Three keys of a digital measuring gauge (unit, on/off, zero) must each bridge a pair of gold pads on a circuit board when pressed, with no more than 2.5 N. Bought carbon pills, 2 mm across and 0.8 mm thick, make the contact. From the centre of the dial, the pads lie at (0, -10.85) and (±5.2, -10.3). The board is a disc of 16.4 mm radius about the same centre.

The housing's outer face is 9.2 mm above the board. Its middle opening is 4.7 x 4.1 mm, centred over its pads. The side openings taper outwards from x = ±3.4 to about ±8.7, between y = -8.8 and -12.35. Housing ribs end 0.7 mm above the board at y = -6.9 to -8.1 and at y = -13.5 to -14.7, and can hold the part down. A connector begins at y = -6.8, and screw posts stand 10 mm to each side.

Fingers are oily and the bench is dusty. The gauge sells 20,000 a year, with one set of keys each.

One silicone moulding makes all three keys, their return springs and a dust barrier. It is compression moulded at 60 Shore A over the carbon pills.

The 0.8 mm base sheet is squeezed by 0.1 mm under the housing's ribs, which hold it without fasteners. Each key stands on a skirt 0.3 mm thick, sloping at 45 degrees, which folds under the finger and pushes the key back. I estimate 1.7 N to close, still to be tested.

The hollow under a key is 1.3 mm high and the pill 0.8 mm thick, so contact comes after 0.5 mm. The key's top sinks a little farther as the rubber gives. It therefore stands 1.3 mm out of the face, and the finger does not reach the housing first.

Keys clear their openings by 0.2 mm all round. A shallow airway, 1 mm wide, joins the three hollows and runs out at the mat's ends, so trapped air does not stiffen the press.

CAD program (FreeCAD, mm):

```python
"""Key mat."""

from math import cos, radians, tan

import FreeCAD as App
import Part
from FreeCAD import Vector

CARRIER_Z, SCALE_T, SENSOR_GAP, BOARD_T, LCD_GAP, LCD_T, WALL = 3.8, 0.8, 0.2, 1.6, 5, 2, 1.5
SCALE_BED = 0.2  # epoxy under the gauge's measuring scale, which lies behind the board
BOARD_BACK = CARRIER_Z + SCALE_BED + SCALE_T + SENSOR_GAP
BOARD_Z = BOARD_BACK + BOARD_T
LCD_Z = BOARD_Z + LCD_GAP
CEILING_Z = LCD_Z + LCD_T
FACE_Z = CEILING_Z + WALL
ISLAND_H = 0.7
LCD_H = 12.5
LCD_Y = -0.45
LCD_PLAY = 0.2
MAT_TOP = LCD_Y - LCD_H / 2 - LCD_PLAY
KEY_W = 4.3
KEY_H = 3.7
KEY_TOP = -9
KEY_CORNER = 0.5
KEY_EDGE = 0.35
KEY_OUT = 1.3
SIDE_KEY_X, SIDE_KEY_TIP, SIDE_KEY_H, SIDE_KEY_NOSE, SIDE_KEY_BOW = 3.6, 9.8, 3.3, 0.7, 0.45  # the tip before it is rounded
# the skirts are even chamfers, so their angle stays at 45
MAT_W, MAT_H, MAT_T, SKIRT, SKIRT_T, SKIRT_ANGLE, HOLLOW_H = 19.6, 7.8, 0.8, 0.8, 0.3, 45, 1.3
HOLLOW = SKIRT - SKIRT_T / cos(radians(SKIRT_ANGLE))
AIRWAY_W, AIRWAY_H, AIRWAY_Y = 1, 0.3, -9.7  # vents the keys' hollows
BOARD_R = 16.4


def upright_edges(shape):
    return [e for e in shape.Edges if e.BoundBox.ZLength > 0.1]


def edges_at(shape, z):
    return [e for e in shape.Edges if all(abs(v.Z - z) < 1e-4 for v in e.Vertexes)]


def key_blocks(more, height):
    """The right side key and the middle key, grown by more."""
    tip, heel = Vector(SIDE_KEY_TIP, KEY_TOP, 0), Vector(SIDE_KEY_X, KEY_TOP - SIDE_KEY_H, 0)
    chord = tip - heel
    bow = Vector(chord.y, -chord.x, 0).normalize() * SIDE_KEY_BOW
    circle = Part.Circle(heel, (heel + tip) * 0.5 + bow, tip)
    side = Part.makeBox(
        SIDE_KEY_TIP,
        2 * SIDE_KEY_H,
        height,
        Vector(SIDE_KEY_X - more, KEY_TOP + more - 2 * SIDE_KEY_H, 0),
    ).common(Part.makeCylinder(circle.Radius + more, height, circle.Center))
    nose = max(upright_edges(side), key=lambda e: e.CenterOfMass.x)
    side = side.makeFillet(SIDE_KEY_NOSE + more, [nose])
    corners = [e for e in upright_edges(side) if e.CenterOfMass.x < SIDE_KEY_X - more + 0.01]
    side = side.makeFillet(KEY_CORNER + more, corners)

    middle = Part.makeBox(
        KEY_W + 2 * more,
        KEY_H + 2 * more,
        height,
        Vector(-KEY_W / 2 - more, KEY_TOP - KEY_H - more, 0),
    )
    middle = middle.makeFillet(KEY_CORNER + more, upright_edges(middle))
    return [side, middle]


def mirrored(shape):
    return shape.mirror(Vector(0, 0, 0), Vector(1, 0, 0))


def key_hollows():
    side, middle = [
        block.makeChamfer(HOLLOW_H - MAT_T, edges_at(block, HOLLOW_H))
        for block in key_blocks(HOLLOW, HOLLOW_H)
    ]
    airway = Part.makeBox(
        MAT_W, AIRWAY_W, AIRWAY_H, Vector(-MAT_W / 2, AIRWAY_Y - AIRWAY_W / 2, 0)
    )
    return airway.multiFuse([middle, side, mirrored(side)])


skirt_h, top = SKIRT / tan(radians(SKIRT_ANGLE)), FACE_Z + ISLAND_H + KEY_OUT - BOARD_Z

mat = Part.makeBox(MAT_W, MAT_H, MAT_T, Vector(-MAT_W / 2, MAT_TOP - MAT_H, 0))
mat = mat.makeFillet(0.5, upright_edges(mat))
mat = mat.common(Part.makeCylinder(BOARD_R - 0.5, MAT_T))

skirt_top = MAT_T + skirt_h
key_h = top - skirt_top
side_skirt, middle_skirt = [
    block.makeChamfer(SKIRT, edges_at(block, skirt_top))
    for block in key_blocks(SKIRT, skirt_top)
]
side_key, middle_key = [
    block.makeFillet(KEY_EDGE, edges_at(block, key_h)).translated(Vector(0, 0, skirt_top))
    for block in key_blocks(0, key_h)
]
side_key = side_skirt.fuse(side_key)
middle_key = middle_skirt.fuse(middle_key)

mat = mat.multiFuse([side_key, mirrored(side_key), middle_key]).removeSplitter()

result = mat.cut(key_hollows()).removeSplitter()
Part.show(result)
```
